Feet, hair and bed linen must be kept away from a robot's running gear by this cover, 12 of which are made a year. From the robot's centre and the floor: the shell above begins at 116 mm, with a rim of 476 mm diameter. The chassis plate, 448 mm across, lies at 109 mm. Six posts end at 33 mm on a 212 mm radius, at 0, 52, 128, 180, 232 and 308° from the front, with M5 threads. The drive wheels are 150 × 40 mm, 360 mm apart. Caster wheels sweep a 45 mm radius about points 70 mm to each side, 160 mm ahead, and 96 mm to each side, 152 mm behind; the front ones also shift about 5 mm with the suspension. Four sensors on a 205 mm radius, 60° and 120° to each side of the front, look down and need 30 × 20 mm. Door sills are 10 mm high. It is kicked and mopped.

The cover is a shallow cup, hung rim up. At 12 a year an injection mould can't pay, so it is vacuum-formed in black ABS with a 3 mm wall. That asks for draft and soft corners: the side narrows from 480 to 471 mm over 99 mm, about 2.6°, into a 14 mm radius.

The rim ends 2 mm below the shell above, and the bottom is 15 mm off the floor. A cup 84 mm deep would suit the posts as they are, but its bottom would be 30 mm up. That lets a bare toe under, and the front casters swing to 16 mm from the outside, the tyres run 35 mm from it. So the cup is 99 mm deep, and the posts' designer is asked to make all six 15 mm longer, 91 mm instead of 76 mm, to end at 18 mm. The screw heads are then 12 mm off the floor, still over a 10 mm sill. Linen that lies flat on the floor can still get under, so the robot mustn't be driven over it.

One routed opening in the bottom serves all the wheels. It is a 200 mm radius circle with a bay for the drive wheels, 6 mm beyond the tyres at each end. The front casters get wells of 52 mm radius because they move with the suspension; the rear ones get 47 mm.

What remains is a narrow lip with the six screw holes, broken at the casters' wells. Windows of 36 × 28 mm keep the sensors' view open.

The model, in build123d:

```python
"""Skirt, drawn crown up, as it is formed: z = 0 is its rim, which hangs 114 mm above the floor, and the robot's front is +y."""

import math
from build123d import *

WALL = 3
SKIRT_H = 99  # leaves 15 mm over the floor: too low for a toe, and clear of a 10 mm sill
SKIRT = [(240, 0), (235.5, SKIRT_H, 14), (0, SKIRT_H)]
SKIRT_OPENING = 200
SKIRT_SCREWS = (212, (0, 52, 128, 180, 232, 308))  # radius and azimuths
WHEEL_WELL = (158, 77)
CLIFF_SENSORS = (205, (60, 120, 240, 300))
CLIFF_VIEW = (36, 28)
TYRE_W = 40
TRACK = 360
FRONT_CASTER, REAR_CASTER, FRONT_WELL, REAR_WELL = (70, -160), (96, 152), 52, 47
CLEAR = {3: 3.4, 4: 4.5, 5: 5.5, 6: 6.6, 8: 9}
UNDER = (Align.CENTER, Align.CENTER, Align.MAX)


def sin(angle):
    return math.sin(math.radians(angle))


def cos(angle):
    return math.cos(math.radians(angle))


def polar(radius, azimuth):
    return radius * sin(azimuth), -radius * cos(azimuth)


def ring_of(radius, azimuths):
    return [polar(radius, a) for a in azimuths]


def left_and_right(points):
    """The left side's points, then their mirror images."""
    return [*points, *((-x, y) for x, y in points)]


def beside(rows, gap):
    """The outline that runs a gap to the left of this one, with its corner radii."""
    ways = [(Vector(*b[:2]) - Vector(*a[:2])).normalized() for a, b in zip(rows, rows[1:])]
    out = []
    for row, a, b in zip(rows, [ways[0], *ways], [*ways, ways[-1]]):
        point = Vector(*row[:2]) + Vector(-a.Y - b.Y, a.X + b.X) * (gap / (1 + a.dot(b)))
        out.append((point.X, point.Y, *(r - gap * math.copysign(1, a.cross(b).Z) for r in row[2:])))
    return out


def rounded_line(rows):
    return FilletPolyline(*(row[:2] for row in rows), radius=[row[2] for row in rows[1:-1]])


def lining(rows):
    """The inner outline of a shell, level with the outer one at the rim."""
    (r0, h0), (r1, h1, *corner), *rest = beside(rows, WALL)
    return [(r0 - h0 * (r1 - r0) / (h1 - h0), 0), (r1, h1, *corner), *rest]


def solid_of(rows):
    """All that an outline encloses as it goes round the axis."""
    with BuildPart() as part:
        with BuildSketch(Plane.XZ):
            with BuildLine():
                rounded_line(rows)
                Polyline(rows[-1], (0, rows[0][1]), rows[0])
            make_face()
        revolve(axis=Axis.Z)
    return part.part


def shell_of(rows):
    with BuildPart() as part:
        add(solid_of(rows))
        add(solid_of(lining(rows)), mode=Mode.SUBTRACT)
    return part.part


def bore(places, diameter, depth):
    """Holes down from each place."""
    with Locations(*places):
        Cylinder(diameter / 2, depth, align=UNDER, mode=Mode.SUBTRACT)


def at_height(points, z):
    return [Pos(x, y, z) for x, y in points]


def skirt_opening():
    """Drawn as seen from above, then turned over with the skirt, which is formed crown up."""
    with BuildSketch() as opening:
        Circle(SKIRT_OPENING)
        RectangleRounded(TRACK + TYRE_W + 12, 2 * WHEEL_WELL[1], 8)
        for caster, well in ((FRONT_CASTER, FRONT_WELL), (REAR_CASTER, REAR_WELL)):
            with Locations(*left_and_right([caster])):
                Circle(well)
        with Locations(*CLIFF_PLACES):
            RectangleRounded(*CLIFF_VIEW, 5)
        mirror(about=Plane.XZ, mode=Mode.REPLACE)
    return opening.sketch


CLIFF_PLACES = [Location((*polar(CLIFF_SENSORS[0], a), 0), (0, 0, a)) for a in CLIFF_SENSORS[1]]

with BuildPart() as part:
    add(shell_of(SKIRT))
    with BuildSketch(Plane.XY.offset(SKIRT_H)):
        add(skirt_opening())
    extrude(amount=-2 * WALL, mode=Mode.SUBTRACT)
    bore(at_height(ring_of(*SKIRT_SCREWS), SKIRT_H), CLEAR[5], WALL)

result = part.part
```
